The battery pack of our floor-cleaning robot must not rattle in its bay when the robot drops off a sill. Design the piece that takes up the play above it.

Take the bay's floor as zero. The pack weighs 405 g and is 136.8 mm long, 37 wide and 37 high, lying flat on that floor. Its long edges are rounded to 9 mm radius. The bay's flat roof is at 38 mm. The pack is pushed in from below and the floor is then screwed on, so your piece has to stay on the roof by itself meanwhile. It is dry in there, and warm during charging. We need 300,000 a year.

The gap over the pack is 38 - 37 = 1 mm, and it varies with pack and bay. A soft piece thicker than the gap fills it without any fitting. I choose foam sheet 1.5 mm thick, which the closed bay squeezes by 0.5 mm to 1 mm, that is by a third of its thickness.

The pack's rounded edges leave a flat only 37 - 2 x 9 = 19 mm wide on top. The pad is 16 mm wide and so bears on the flat over its whole width. At 90 mm long it covers about two thirds of the pack, enough to keep it from rocking.

A steel-rule die cuts it from sheet with an adhesive back, which holds it to the roof until the pack is in. The corners have a 2 mm radius, so that they don't start to peel.

The model, in CadQuery:

```python
"""Battery pad, not yet squeezed. z = 0 is its lower face, 36.5 above the bay's floor; the adhesive face at z = 1.5 lies on the roof."""

import cadquery as cq

cushion = cq.Workplane("XY").rect(90, 16).extrude(1.5).edges("|Z").fillet(2)

result = cushion
```
